Each hip of a white-painted robot carries a black trim ring on the flat front of its cover, which makes 300 rings a year. The cover is painted nylon and has a groove 0.8 mm deep, 69.3 mm across outside and 48.7 mm inside, to receive the ring; the ring carries no load but is brushed by hands and clothing, and it should stand visibly proud of the cover without a sharp edge.

A separate ring gives a clean line between black and white without masking the cover. I sinter it in PA12, the cover's own material, so both grow alike with heat, and paint it black.

It measures 69 mm outside and 49 mm inside, which leaves 0.15 mm all round in the groove for paint and glue. At 1.8 mm thick it stands 1 mm proud. Both front edges have a 0.5 mm chamfer, so nothing catches on them. The back is flat and is glued to the groove's floor; with no load to carry, the ring needs no screws or clips.

CAD program (build123d, mm):

```python
"""Hip ring."""

from build123d import *

HIP_RING = (69, 49)
Z = Vector(0, 0, 1)


def outline(points):
    """A flat face through points (u, v) or (u, v, corner radius)."""
    with BuildSketch() as sketch:
        Polygon(*[p[:2] for p in points], align=None)
        for p in points:
            if len(p) > 2 and p[2]:
                fillet(sketch.vertices().sort_by_distance((p[0], p[1], 0))[0], p[2])
    face = sketch.sketch.face()
    return face if face.normal_at().Z > 0 else -face


def turned(points, axis=Z, centre=(0, 0, 0)):
    """A round solid from its half section (radius, place along the axis[, corner radius])."""
    solid = Solid.revolve(Plane.XZ * outline(points), 360, Axis.Z)
    return solid.moved(Plane(centre, z_dir=axis).location)


def tube(outer, inner, z0, z1):
    return turned([(inner / 2, z0), (outer / 2, z0), (outer / 2, z1), (inner / 2, z1)])


RING_H = 1.8
size = HIP_RING

with BuildPart() as part:
    add(tube(*size, 0, RING_H))
    chamfer(part.faces().sort_by(Axis.Z)[-1].edges(), 0.5)

result = part.part
```
